- The lower side member of a robot cart's frame, left and right. Distances run forward from the inner face of the rear corner post.
- Rear end: butts against that post, a 30 mm slotted profile with an 8.2 mm slot, 2 mm lips and a 6 mm through hole on the joint's line.
- Inner side: two cross members butt on at 78 and 166 mm. Their ends are tapped M8.
- Outer side: a drive plate is fixed with M6 at 250 and 308 mm and located by an 8 mm pin at 279 mm.
- A 52 mm gearbox crosses the rail's line at 352 mm, 12 mm below its centre line. It must pass freely.
- Top and underside carry a deck and a cover, on M6.
- The wheel on the drive plate brings 140 N at rest, three times that over a lip. The front post shares it.
- 20 a year, used outdoors.

The gearbox decides the length. Its rear edge lies at 352 − 26 = 326 mm, so the rail ends at 324 and leaves 2 mm. The drive plate carries the load on from there to the front post.

Everything else wants slots, so this is sawn 30 mm profile in 6063, anodised. The 8.2 mm outer slot takes the plate's M6 nuts and guides its 8 mm pin with 0.2 mm of play.

Only the rear end is tapped, M8 and 22 mm deep, for a button head in the post's slot. The front end joins nothing end-on.

Two 6 mm holes run crosswise through the rail at 78 and 166 mm. Through them a key tightens the cross members' screws, and they mark where those members belong. They are symmetrical through the section, so one drilled rail serves left and right.

The model, in CadQuery:

```python
"""Bottom rail. Tapped at the rear, with a key hole for each cross member."""

import cadquery as cq

PROFILE, PROFILE_R, SLOT_R = 30, 2, 0.5
SLOT_W, LIP, CAVITY_W, SLOT_DEPTH, SLOT_FLOOR_W = 8.2, 2, 16.5, 9, 9.4
CORE_D, VOID_D, VOID_AT = 6.8, 4.2, 11.6
HALF = PROFILE / 2
CORE_THREAD, KEY_HOLE = 22, 6  # blind joint: an M8 button head in the slot, tightened through a hole that also sets the rail's place
BOTTOM_RAIL = 324  # stops short of the front post to let the gearbox through
CROSS_Y = (108, 196)  # centre lines of the cross members, from the rear face of the rear post
RAIL_KEY_HOLES = [y - PROFILE for y in CROSS_Y]


def mirrored(right_half):
    """An outline that is symmetric about x = 0."""
    return [*right_half, *((-x, y) for x, y in reversed(right_half))]


def is_slot_edge(edge):
    centre = edge.Center()
    return min(abs(centre.x), abs(centre.y)) < CAVITY_W / 2 + 1


def profile(length):
    slope = (CAVITY_W - SLOT_FLOOR_W) / 2
    outline = mirrored([(SLOT_W / 2, HALF + 1), (SLOT_W / 2, HALF - LIP), (CAVITY_W / 2, HALF - LIP), (CAVITY_W / 2, HALF - SLOT_DEPTH + slope), (SLOT_FLOOR_W / 2, HALF - SLOT_DEPTH)])
    slot = cq.Workplane("XY").polyline(outline).close().extrude(length)
    body = cq.Workplane("XY").rect(PROFILE, PROFILE).extrude(length).edges("|Z").fillet(PROFILE_R)
    for angle in (0, 90, 180, 270):
        body = body.cut(slot.rotate((0, 0, 0), (0, 0, 1), angle))
    body = body.edges("|Z").filter(is_slot_edge).fillet(SLOT_R)
    bores = (
        cq.Workplane("XY")
        .circle(CORE_D / 2)
        .rarray(2 * VOID_AT, 2 * VOID_AT, 2, 2)
        .circle(VOID_D / 2)
        .extrude(length)
    )
    return body.cut(bores)


thread = cq.Workplane("XY").circle(8 / 2).extrude(CORE_THREAD)
key_holes = (
    cq.Workplane("XZ")
    .pushPoints([(0, z) for z in RAIL_KEY_HOLES])
    .circle(KEY_HOLE / 2)
    .extrude(PROFILE, both=True)
)

result = profile(BOTTOM_RAIL).cut(thread).cut(key_holes)
```
